The core of a servo motor's rotor is a 55 mm stack of this sheet. It carries the magnets and passes their torque to the shaft.
- Shaft: 37.96 mm seat with one lengthwise groove, 5 mm wide, its floor 17.2 mm from the axis. The stack is bonded on.
- Magnets: ten a row, 16.5 mm wide, flat underneath, 28 mm from the axis, with sides 1.3 mm high and a 4 mm crown. They are bonded, then bandaged at 32 mm radius.
- Two rows share the length, the rear one turned 3 degrees from the front one. One sheet design must serve both.
- Each magnet's pitch must be right within 0.05 mm without a fixture.
- Flux returns through the sheet to the neighbouring poles.
- Peak torque 27 N m; inertia as low as possible.
- 440,000 a year.

The sheet is 0.5 mm M400-50A from a progressive die, 110 to a stack.

Ten pockets, 16.6 mm wide, lie between ribs that reach 30.3 mm from the axis. A magnet has 0.05 mm of room on each side, so the ribs set the pitch, and they stay under the bandage. A tang 4.9 mm wide fits the shaft's groove. The pockets stand 1.5 degrees off the tang: turn the sheet over and they stand 1.5 degrees off on the other side, which gives the 3 degrees with one die.

Iron under the magnets adds inertia. A window under each removes it, with a gabled roof: about 1.1 mm of iron at the pole's middle, where little flux runs lengthwise, and more toward the edges, where it gathers on its way to the next pole.

Spokes of 1.2 mm remain. At 27 N m each carries 120 N on a 3.2 mm length, which bends the stack's 55 mm of spoke to about 15 MPa.

The model, in CadQuery:

```python
"""Rotor lamination. The magnets' pockets stand half the stagger off the tang: the rear row is the same piece turned over."""

import math
import cadquery as cq

SHEET = 0.5
POLES = 10
STAGGER = 3
CORE_FLAT = 28
CORE_BORE = 38
TANG_W, TANG_R = 4.9, 17.4
WINDOW_FROM, WINDOW_EAVE, WINDOW_RIDGE, WINDOW_R, SPOKE = 20, 23, 27, 0.8, 1.2  # a window under each magnet keeps the inertia low; its gable leaves the flux its way to the next pole
CORE_RIB_R, MAGNET_PLAY, SHEET_R = 30.3, 0.1, 0.25  # ribs between the magnets set their pitch
MAGNET_W = 16.5
MAGNET_H = 4


def tan(angle):
    return math.tan(math.radians(angle))


def core_window():
    """Along X, between two spokes."""
    half = 180 / POLES
    side = [(x, x * tan(half) - SPOKE / 2 / math.cos(math.radians(half))) for x in (WINDOW_EAVE, WINDOW_FROM)]
    corners = [(WINDOW_RIDGE, 0), *side, *[(x, -y) for x, y in reversed(side)]]
    return cq.Workplane("XY").polyline(corners).close().extrude(SHEET).edges("|Z").fillet(WINDOW_R)


window = core_window().val()
windows = (
    cq.Workplane("XY")
    .polarArray(0, 90 + STAGGER / 2, 360, POLES)
    .eachpoint(lambda loc: window.moved(loc))
)

tang = (
    cq.Workplane("XY")
    .box(TANG_W, 4, SHEET, centered=(True, False, False))
    .edges("|Z")
    .fillet(0.3)
    .translate((0, TANG_R, 0))
)

lamination = (
    cq.Workplane("XY")
    .circle(CORE_RIB_R)
    .extrude(SHEET)
    .polarArray(CORE_FLAT + MAGNET_H / 2, 0, 360, POLES)
    .rect(MAGNET_H, MAGNET_W + MAGNET_PLAY)
    .cutThruAll()
    .edges("|Z")
    .fillet(SHEET_R)
    .faces(">Z")
    .workplane(origin=(0, 0, 0))
    .hole(CORE_BORE)
    .rotate((0, 0, 0), (0, 0, 1), 90 + STAGGER / 2)
    .union(tang)
    .cut(windows)
)

result = lamination
```
